- Middle shell of a small drone that stands on its tail. It holds nose, hatch, tail, battery tray and the frame of the four arms. Three a year; dry days, full sun.
- Datum: stations in mm aft of the nose tip; Y from the axis toward the hatch.
- Skin radius: 38.7 at station 105, 41.2 at 130, 42 from 155 to 302.
- Nose: meets at 105; four M3 screws at radius 33 on the diagonals.
- Tail: plugs in 10 deep at 302; four radial M3 screws at station 297, on the X and Y axes.
- Arm frame: radius 39.8, enters from behind. Its 45 degree front cone starts at radius 37, station 228. It touches mainly over 11 mm on each diagonal and pushes forward with 88 N.
- Arms: 5.5 thick, through the wall on the diagonals, stations 232 to 288.
- Hatch: above Y 30, back to 221. A pack 36 wide lifts out there.
- Tray: 36 x 2, underside at Y -26.5, ending at 228; two M2.5 screws at X ±13, station 109.5.
- Straps: two, 20 wide, round tray and pack at stations 149 and 189.
- Hatch dowels: two, 2 x 12, at X ±22, Y 32.5; they stand 5 forward out of the opening's rear edge.
- Battery's socket: on the arm frame at Y 31, from station 225 back; with its seat it is 38.8 wide.
- Static tubes: two, 2 in diameter, through the wall at station 178, 15 degrees from the X axis on the side away from the hatch.
- Signal leads: along the wall on both sides, near Y 0.

The shell mostly locates other pieces, so its inside matters more than its 2 mm wall. At three a year it is printed, in ASA for the sun, standing on its tail rim. Ribs and bosses start on 45 degree ramps and need no supports inside.

The arm frame's push meets a matching cone, from radius 37 to 40. The frame bears on it at four places, each 11 wide and 2.8 deep: 88 / (4 x 11 x 2.8) = 0.7 MPa. The cone also centres the frame.

Three tongues, 8 long with 0.2 play, centre the nose between its screw bosses. Four flats in the rear bore, 38.6 from the axis, fix the tail's angle.

The hatch opening is 41 wide in front and 50 from station 135 back, so the pack has at least 2.5 a side there. Below the opening, at its front end, the two upper nose screw bosses stand 37.7 apart and leave the pack only 0.8 a side. Rails guide the tray with 0.2 play a side. The nose and tray screws go into heat-set inserts, so the plastic carries no threads.

The model, in CadQuery:

```python
"""Centre body."""

import math
import cadquery as cq

DIAGONALS = (45, 135, 225, 315)  # arms, and rotors 1 to 4
QUARTERS = (0, 90, 180, 270)  # fins and tail screws
SIDES = (1, -1)
FIT = 0.2  # play a side where prints push together
BOND = 0.2  # epoxy line
LEAD_IN = 0.4
CLEAR = {2: 2.4, 2.5: 2.9, 3: 3.4}  # clearance holes by thread
INSERT_WALL = 0.5  # of a heat-set insert
INSERT_SPARE = 1.5  # its hole is so much deeper
INSERT_M3 = (3, 5.7)
INSERT_M25 = (2.5, 4)
SINK_D = 6.72
BODY_R = 42
WALL = 2
NOSE_END, BODY_END, TAIL_END = 105, 302, 372  # stations of the joints
NOSE_ROWS = [(7, 0), (11.2, 6), (15.8, 15), (21.6, 30), (26.3, 45), (30.2, 60), (34.6, 80), (38.7, NOSE_END), (41.2, 130), (BODY_R, 155)]
NOSE_SLOPE = 0.8  # of the skin at its front end
BORE_R = BODY_R - WALL
NOSE_SCREW_R = 33
NOSE_BOSS_D = 9
NOSE_BOSS_L = 8
NOSE_SPIGOT_L, NOSE_SPIGOT_TOP = 8, 22
SEAM_Y = 30
HATCH_END = 221
OPENING_W = 41
OPENING_WIDE, OPENING_WIDE_Z = 50, 135  # where the straps' ends come up
DOWEL_D, DOWEL_L, DOWEL_OUT = 2, 12, 5  # ISO 2338; holds the hatch's rear end down
DOWEL_X, DOWEL_Y, DOWEL_BLOCK_X = 22, 32.5, 19.6
ARM_T = 5.5
SEAT = 232  # station of the arms' leading edges
ROOT_CHORD = 56
ARM_NOSE, ARM_FLAT, ARM_TRAILING = 7, 28, 1  # ends of the section's parallel part; trailing edge
ARM_LAND = 1.6  # flat on the leading edge, which lies on the printer's bed
TENON_R, TAPER_R = 33, 44  # root end, and where the taper starts
BULKHEAD_Z = 228  # front of the arm frame
SHOULDER = 3  # conical stop in the centre body
TAIL_SPIGOT_L = 10
TAIL_FLAT = 38.6
TAIL_SCREW_Z = BODY_END - TAIL_SPIGOT_L / 2
TAIL_SCREW_R = BODY_R - 0.15  # heads lie flush
BATTERY_W = 36
TRAY_Y = -26.5
TRAY_T = 2
TRAY_SCREW_X, TRAY_SCREW_Z, TRAY_POST = 13, 109.5, 9
RAIL_X, RAIL_T = 14, 2
STRAP_W = 20
STRAP_Z = (149, 189)
EYELET_R, EYELET_W, EYELET_L, EYELET_WALL, EYELET_Z = 35.6, 9, 5, 1.4, (152, 196)  # hold the signal leads to the wall
TRAY_TOP = TRAY_Y + TRAY_T
TUBE_OD = 2
STATIC_ANGLES, STATIC_Z, STATIC_BOSS_D, STATIC_BOSS_H = (345, 195), 178, 4.4, 2
STATIC_STRAIGHT = 5


def polar(radius, angle):
    return radius * math.cos(math.radians(angle)), radius * math.sin(math.radians(angle))


def outward(tool, radius, angle, station):
    """The tool with its Z axis pointing out of the body, at that place on it."""
    return (
        tool.rotate((0, 0, 0), (0, 1, 0), 90)
        .translate((radius, 0, station))
        .rotate((0, 0, 0), (0, 0, 1), angle)
    )


def inset_rows(rows, inset):
    """The rows of a surface that lies so far under the skin."""
    near = [(rows[max(k - 1, 0)], rows[min(k + 1, len(rows) - 1)]) for k in range(len(rows))]
    slopes = [0 if r == BODY_R else (b[0] - a[0]) / (b[1] - a[1]) for (r, _), (a, b) in zip(rows, near)]
    return [(max(r - inset * math.hypot(1, slope), 1), z) for (r, z), slope in zip(rows, slopes)]


def hull(inset=0):
    """The nose and body as one solid, running straight on aft, or the room inside a wall of that thickness."""
    nose = inset_rows(NOSE_ROWS, inset)
    length = math.hypot(NOSE_SLOPE, 1)
    return (
        cq.Workplane("XZ")
        .spline(nose, tangents=[(NOSE_SLOPE / length, 1 / length), (0, 1)], scale=False)
        .lineTo(nose[-1][0], TAIL_END)
        .lineTo(0, TAIL_END)
        .lineTo(0, 0)
        .close()
        .revolve(360, (0, 0, 0), (0, 1, 0))
        .rotate((0, 0, 0), (0, 0, 1), 260)
    )


def skin_radius(station):
    ray = cq.Edge.makeLine(cq.Vector(0, 0, station), cq.Vector(BODY_R + 10, 0, station))
    return round(sum(edge.Length() for edge in ray.intersect(hull().val()).Edges()), 2)


def turned(*points):
    """A solid of revolution about Z, from the corners of its half section."""
    return cq.Workplane("XZ").polyline(points).close().revolve(360, (0, 0, 0), (0, 1, 0))


def funnel(radius, station):
    """What lies aft of a 45 degree cone through that circle. Taken from a boss or rib, it leaves a ramp that prints without support."""
    reach = BODY_R + 10
    return turned((0, station - radius), (reach, station + reach - radius), (reach, TAIL_END), (0, TAIL_END))


def insert_hole(size):
    """The hole for a heat-set insert, from z = 0 down, with its lead-in."""
    radius, depth = size[0] / 2 + INSERT_WALL, size[1] + INSERT_SPARE
    return turned((0, 0), (radius + FIT, 0), (radius, -FIT), (radius, -depth), (0, -depth))


def nose_bosses(station, length, grow=0):
    width = NOSE_BOSS_D + 2 * grow
    return (
        cq.Workplane("XY", origin=(0, 0, station))
        .polarArray(NOSE_SCREW_R + 5, DIAGONALS[0], 360, 4)
        .slot2D(10 + width, width)
        .extrude(length)
    )


def arm_socket(chord, grow):
    """The room for one arm's root: its aerofoil, with the thickness along Y and the chord along Z."""
    half, land, edge = ARM_T / 2 + grow, ARM_LAND / 2 + grow, ARM_TRAILING / 2 + grow
    return (
        cq.Workplane("YZ", origin=(TENON_R, 0, 0))
        .moveTo(0, -grow)
        .lineTo(land, -grow)
        .bezier([(land, -grow), (half, ARM_LAND), (half, ARM_NOSE)])
        .lineTo(half, ARM_FLAT)
        .tangentArcPoint((edge, chord + grow), relative=False)
        .lineTo(0, chord + grow)
        .close()
        .extrude(TAPER_R - TENON_R)
        .mirror("XZ", union=True)
    )


spigot_z, bay = NOSE_END - NOSE_SPIGOT_L, BULKHEAD_Z + SHOULDER - NOSE_END
guide_x = BATTERY_W / 2 + FIT

# for the nose screws
bosses = nose_bosses(NOSE_END - 1, 3 * NOSE_BOSS_L).cut(
    funnel(NOSE_SCREW_R - NOSE_BOSS_D / 2, NOSE_END + NOSE_BOSS_L)
)

# for the tray's screws
post_top = TRAY_SCREW_Z + TRAY_POST / 2
posts = (
    cq.Workplane("YZ", origin=(TRAY_SCREW_X, 0, 0))
    .polyline([(TRAY_Y, NOSE_END - 1), (TRAY_Y, post_top), (-BODY_R, post_top + TRAY_Y + BODY_R), (-BODY_R, NOSE_END - 1)])
    .close()
    .extrude(TRAY_POST / 2, both=True)
    .mirror("YZ", union=True)
)

# rails with a guide for the tray
rail = (
    cq.Workplane("XY", origin=(0, 0, NOSE_END - 1))
    .polyline([
        (RAIL_X, TRAY_Y - RAIL_T), (BODY_R, TRAY_Y - RAIL_T), (BODY_R, TRAY_Y), (guide_x + RAIL_T, TRAY_Y), (guide_x + RAIL_T, TRAY_TOP),
        (guide_x + LEAD_IN, TRAY_TOP), (guide_x, TRAY_TOP - LEAD_IN), (guide_x, TRAY_Y), (RAIL_X, TRAY_Y),
    ])
    .close()
    .extrude(bay + 2)
)
# coaming under the hatch
narrow, wide = OPENING_W / 2, OPENING_WIDE / 2
coaming = (
    cq.Workplane("XZ", origin=(0, SEAM_Y + 1, 0))
    .polyline([
        (narrow, NOSE_END - 1), (BODY_R, NOSE_END - 1), (BODY_R, HATCH_END), (wide, HATCH_END), (wide, OPENING_WIDE_Z),
        (narrow, OPENING_WIDE_Z - wide + narrow),
    ])
    .close()
    .extrude(WALL + 1)
)
# blocks for the dowels
block = cq.Workplane("XY", origin=(DOWEL_BLOCK_X, SEAM_Y - WALL, HATCH_END)).box(
    BODY_R / 2, BODY_R / 2, DOWEL_L, centered=False
)
# ring that stops the arm frame, open for the battery's socket
ring = (
    cq.Workplane("XY", origin=(0, 0, BULKHEAD_Z - SHOULDER))
    .circle(BODY_R)
    .circle(BORE_R - SHOULDER)
    .extrude(3 * SHOULDER)
    .cut(
        cq.Workplane("XY", origin=(0, SEAM_Y - WALL, BULKHEAD_Z - SHOULDER)).box(
            2 * DOWEL_BLOCK_X, BODY_R / 2, 3 * SHOULDER, centered=(True, False, False)
        )
    )
)
ribs = (
    rail.union(coaming)
    .union(block)
    .mirror("YZ", union=True)
    .union(ring)
    .cut(funnel(BORE_R - SHOULDER, BULKHEAD_Z))
)
# ways for the straps
edge, half = guide_x + RAIL_T + 1, STRAP_W / 2 + 1
for z in STRAP_Z:
    ribs = ribs.cut(
        cq.Workplane("XZ", origin=(0, TRAY_TOP + 1, z))
        .polyline([(-edge, half), (-edge, -half), (0, -half - edge), (edge, -half), (edge, half)])
        .close()
        .extrude(TRAY_T + RAIL_T + 2)
    )

eyelet = (
    cq.Workplane("XY", origin=(EYELET_R - EYELET_WALL, 0, 0))
    .box(BODY_R - EYELET_R, EYELET_W + 2 * EYELET_WALL, 3 * EYELET_L, centered=(False, True, False))
    .cut(
        cq.Workplane("XY", origin=(EYELET_R, 0, 0)).box(
            BODY_R - EYELET_R, EYELET_W, 3 * EYELET_L, centered=(False, True, False)
        )
    )
    .cut(funnel(EYELET_R - EYELET_WALL, EYELET_L))
    .mirror("YZ", union=True)
)

# three tongues that centre the nose between its bosses
tip, heel = skin_radius(spigot_z) - WALL - FIT, skin_radius(NOSE_END) - WALL - FIT
spigot = (
    turned((tip - WALL, spigot_z), (tip - LEAD_IN, spigot_z), (tip, spigot_z + LEAD_IN), (heel, NOSE_END), (heel + WALL / 2, NOSE_END),
           (heel + WALL, NOSE_END + 3 * WALL), (heel - WALL, NOSE_END + WALL))
    .cut(
        cq.Workplane("XY", origin=(0, NOSE_SPIGOT_TOP, spigot_z - 1)).box(
            2 * BODY_R, BODY_R, BODY_R, centered=(True, False, False)
        )
    )
    .cut(nose_bosses(spigot_z, NOSE_SPIGOT_L, FIT))
)

room = hull(WALL).cut(bosses).cut(posts).cut(ribs)
for z in EYELET_Z:
    room = room.cut(eyelet.translate((0, 0, z)))
# bosses for the static tubes
static_depth = WALL + STATIC_BOSS_H
static_boss = turned((0, -static_depth), (STATIC_BOSS_D / 2, -static_depth), (STATIC_BOSS_D / 2 + static_depth, 0), (0, 0))
for a in STATIC_ANGLES:
    room = room.cut(outward(static_boss, BODY_R, a, STATIC_Z))
tail_flats = (
    cq.Workplane("XY", origin=(0, 0, BODY_END - TAIL_SPIGOT_L))
    .circle(BODY_R)
    .extrude(TAIL_SPIGOT_L + 1)
    .cut(
        cq.Workplane("XY", origin=(0, 0, BODY_END - TAIL_SPIGOT_L)).box(
            2 * TAIL_FLAT, 2 * TAIL_FLAT, TAIL_SPIGOT_L + 1, centered=(True, True, False)
        )
    )
)
room = room.cut(tail_flats)

body = (
    hull()
    .intersect(
        cq.Workplane("XY", origin=(0, 0, NOSE_END)).box(
            3 * BODY_R, 3 * BODY_R, BODY_END - NOSE_END, centered=(True, True, False)
        )
    )
    .cut(room)
    .union(spigot)
)
# the hatch's place
body = body.cut(
    cq.Workplane("XY", origin=(0, SEAM_Y, 0)).box(2 * BODY_R, BODY_R, HATCH_END, centered=(True, False, False))
)

socket = arm_socket(ROOT_CHORD, FIT).translate((0, 0, SEAT))
nose_insert = insert_hole(INSERT_M3).rotate((0, 0, 0), (1, 0, 0), 180)
for a in DIAGONALS:
    body = body.cut(socket.rotate((0, 0, 0), (0, 0, 1), a))
    body = body.cut(nose_insert.translate((*polar(NOSE_SCREW_R, a), NOSE_END)))

tray_insert = insert_hole(INSERT_M25).rotate((0, 0, 0), (1, 0, 0), -90)
for s in SIDES:
    body = body.cut(tray_insert.translate((s * TRAY_SCREW_X, TRAY_Y, TRAY_SCREW_Z)))

body = body.cut(
    cq.Workplane("XY", origin=(0, 0, HATCH_END - DOWEL_OUT))
    .pushPoints([(s * DOWEL_X, DOWEL_Y) for s in SIDES])
    .circle(DOWEL_D / 2 + BOND)
    .extrude(DOWEL_L)
)

static_hole = cq.Workplane("XY").circle(TUBE_OD / 2 + BOND).extrude(STATIC_STRAIGHT, both=True)
for a in STATIC_ANGLES:
    body = body.cut(outward(static_hole, BODY_R, a, STATIC_Z))

tail_screw = turned((0, 1), (SINK_D / 2 + 1, 1), (CLEAR[3] / 2, (CLEAR[3] - SINK_D) / 2), (CLEAR[3] / 2, -2 * WALL), (0, -2 * WALL))
for a in QUARTERS:
    body = body.cut(outward(tail_screw, TAIL_SCREW_R, a, TAIL_SCREW_Z))

result = body
```
